In a robot's mist chamber, ultrasonic discs throw up small fountains. Mist should leave through a round outlet of 70 mm bore in the chamber's ceiling, but drops should not. We need something in between that stops them.

Datum: the outlet's axis and the ceiling's underside. The ceiling is 3 mm plastic. It has two holes for M4 screws, 64 mm behind the axis and 20 mm to either side, and stays flat to 74 mm behind the axis. The liquid's surface is 132 mm below the ceiling. The disc nearest the outlet's edge is 16 mm across; its middle lies 12 mm behind the axis and 29.5 mm to one side. On the other side, 46 mm out and 58 mm behind the axis, a cable gland's nut, 21 mm over its corners, sits under the ceiling. At 35 mm below the ceiling, the chamber's walls stand 54 mm from the axis on the disc's side, 66 mm on the gland's side and 82 mm behind; they lean 3 degrees inward as they rise. The fan's air comes from the front, but a baffle 50 mm ahead of the axis, 100 mm wide and 107 mm deep, turns it down onto the liquid, so that it rises to the outlet from below. It must get there without a throttle: the way round the part should offer at least 1.5 times the outlet's area.

Only its own weight loads it, in constant wet disinfectant mist. Build 200 a year.

Fountains rise straight up while mist follows the air, so a level plate below the outlet parts them. It hangs from the two rear screws on an upright, and its front and sides stay open to the air.

The plate's top lies 35 mm below the ceiling. It reaches from 36 mm ahead of the outlet's axis to the upright 49 mm behind it, and is 76 mm wide, so it covers the 70 mm outlet with 3 mm to spare at each side. A plate of 64 mm would leave 3 mm of the outlet open at each side, and that isn't enough: the disc nearest the edge reaches 37.5 mm to the side, so its drops could rise past the plate's edge at 32 mm straight into the outlet. Upright and foot are 64 mm wide, clear of the gland's nut; the plate narrows to that width 5 mm ahead of the upright, before the bend begins.

At the front, the baffle leaves a gap of 14 mm. On the gland's side, the chamber's wall leaves 28 mm beside the plate, and air also comes from behind, round the upright: of the 33 mm there, the gland's nut and cable take at most 21, which leaves 12 x 35 mm. On the disc's side, the wall leaves only 16 mm beside the plate, but here too air comes round the upright, through 21 x 35 mm. Together that gives 76 x 14 + 85 x 28 + 12 x 35 + 85 x 16 + 21 x 35 = 5,960 mm², 1.55 times the outlet's 3,850.

The foot ends 73 mm behind the axis, still on the flat ceiling, and has two 4.5 mm holes.

Stainless steel 316 stands the wet disinfectant without a coating that could peel. A sheet of 1.9 mm is laser-cut, bent twice and tumbled to take off its burrs. The whole piece weighs about 0.15 kg.

The part in FreeCAD (millimetres):

```python
"""Splash plate."""

import math
import FreeCAD as App
import Part
from FreeCAD import Vector

GAUGE_14 = 1.9
CLEARANCE = {3: 3.4, 4: 4.5, 6: 6.6, 8: 9}  # holes for metric screws
SIDES = (-1, 1)
WALL = 3
HOOD_TOP = 970
SPLASH_W, SPLASH_Y, SPLASH_FOOT, SPLASH_Z, SPLASH_TIP, SPLASH_SCREW = 64, 49, 73, 932, -36, (20, 64)
SPLASH_WIDE_W, SPLASH_WIDE_Y = 76, 44  # the level plate covers the outlet and the disc at its edge; it narrows ahead of the bend
CORNER = 3


def outline(path):
    """A closed face through the points; the radius beside a point rounds that square corner."""
    corners = []
    for i, (point, radius) in enumerate(path):
        before = (path[i - 1][0] - point).normalize()
        after = (path[(i + 1) % len(path)][0] - point).normalize()
        middle = point + (before + after) * (radius * (1 - math.sqrt(0.5)))
        corners.append((point + before * radius, middle, point + after * radius, radius))
    edges = []
    for i, (start, middle, end, radius) in enumerate(corners):
        edges.append(Part.LineSegment(corners[i - 1][2], start).toShape())
        if radius:
            edges.append(Part.Arc(start, middle, end).toShape())
    return Part.Face(Part.Wire(edges))


CEILING = HOOD_TOP - WALL
LEVEL = SPLASH_Z - CEILING

# the bent strip, with an inner bend radius of one thickness
t = GAUGE_14
y = -SPLASH_W / 2
section = outline([
    (Vector(SPLASH_FOOT, y, 0), 0),
    (Vector(SPLASH_Y, y, 0), 2 * t),
    (Vector(SPLASH_Y, y, LEVEL), t),
    (Vector(SPLASH_TIP, y, LEVEL), 0),
    (Vector(SPLASH_TIP, y, LEVEL - t), 0),
    (Vector(SPLASH_Y + t, y, LEVEL - t), 2 * t),
    (Vector(SPLASH_Y + t, y, -t), t),
    (Vector(SPLASH_FOOT, y, -t), 0),
])
strip = section.extrude(Vector(0, SPLASH_W, 0))

# the free corners of the foot
tips = [e for e in strip.Edges
        if abs(e.CenterOfMass.x - SPLASH_FOOT) < 0.01
        and abs(abs(e.CenterOfMass.y) - SPLASH_W / 2) < 0.01]
strip = strip.makeFillet(CORNER, tips)

# the wider part of the level plate
wide = outline([
    (Vector(SPLASH_TIP, -SPLASH_WIDE_W / 2, LEVEL), CORNER),
    (Vector(SPLASH_WIDE_Y, -SPLASH_WIDE_W / 2, LEVEL), CORNER),
    (Vector(SPLASH_WIDE_Y, SPLASH_WIDE_W / 2, LEVEL), CORNER),
    (Vector(SPLASH_TIP, SPLASH_WIDE_W / 2, LEVEL), CORNER),
]).extrude(Vector(0, 0, -GAUGE_14))
plate = strip.fuse(wide).removeSplitter()

for side in SIDES:
    plate = plate.cut(Part.makeCylinder(CLEARANCE[4] / 2, 10, Vector(SPLASH_SCREW[1], side * SPLASH_SCREW[0], -5)))

result = plate
Part.show(result)
```
